The arm of a combat robot's pickaxe joins a hub on the pivot shaft to the pick's head. Distances are from the pivot's centre.

The hub has a 12 mm socket from 22 to 48 mm, with a 4 mm cross pin at 35 mm that lies in the plane of the swing. The head is 20 mm in diameter, with a 12 mm through hole centred at 275 mm and a 4 mm pin there, parallel to the pivot shaft. Both joints must come apart for a new pick. If the point jams, the arm bends with up to 19 N m where it leaves the hub, and blows add shock. One arm is needed, indoors.

Both neighbours have 12 mm holes, so the arm is a plain round bar, ground to 11.96 mm to slide into them. It runs from 23 to 286 mm: 1 mm short of the socket's bottom, and 1 mm out beyond the head.

At the hub's mouth 19 N m gives about 113 MPa. The weak place is the inner pin hole. It lies in the plane of bending and cuts the section modulus from 168 to about 73 mm³. If the whole moment reached it, the stress would be 260 MPa. Mild steel S235 would yield there, so I choose 42CrMo4, bought already heat treated. No hardening follows that could warp a slim bar.

The outer hole is turned a quarter round from the inner one, to match the head's pin. Short chamfers of 0.5 mm help the ends into their holes. The bar is faced, centreless ground and cross drilled.

The part in build123d (millimetres):

```python
"""Axe arm."""

from build123d import *

UP = (0, 0, 1)
DOWN = (0, 0, -1)
FRONT = (0, -1, 0)
STANDING = (Align.CENTER, Align.CENTER, Align.MIN)
PIN_D = 4  # ISO 8752 spring pins
LEAD_IN = 0.5
SHAFT_PLAY = 0.04
ARM_L = 275
ARM_D = 12
ARM_HUB_L = 48
SOCKET_L = 26
PICK_D = 20
ARM_PINS = (ARM_HUB_L - SOCKET_L / 2, ARM_L)
ARM_FROM, ARM_TO = ARM_HUB_L - SOCKET_L + 1, ARM_L + PICK_D / 2 + 1


def at(point, way=UP):
    """A place whose z axis points that way."""
    return Plane(point, z_dir=way).location


def holes(points, way, d, depth, sink=0):
    """Holes into the piece being built, from each point; sink is the mouth of a 90 degree countersink."""
    with Locations(*[at(point, way) for point in points]):
        Cylinder(d / 2, depth, align=STANDING, mode=Mode.SUBTRACT)
        if sink:
            Cone(sink / 2, d / 2, (sink - d) / 2, align=STANDING, mode=Mode.SUBTRACT)


def outline(points, plane=Plane.XZ):
    """A closed polygon on a plane. For a revolve its points are (radius, place along the axis): XZ turns about z, YX about x, XY about y."""
    return plane * Face(Wire.make_polygon([(*p, 0) for p in points]))


def plain_rod(d, start, end):
    revolve(outline([(0, start), (d / 2 - LEAD_IN, start), (d / 2, start + LEAD_IN), (d / 2, end - LEAD_IN), (d / 2 - LEAD_IN, end), (0, end)], Plane.YX), Axis.X)


with BuildPart() as arm:
    plain_rod(ARM_D - SHAFT_PLAY, ARM_FROM, ARM_TO)
    holes([(ARM_PINS[0], ARM_D, 0)], FRONT, PIN_D, 2 * ARM_D)
    holes([(ARM_PINS[1], 0, ARM_D)], DOWN, PIN_D, 2 * ARM_D)

result = arm.part
```
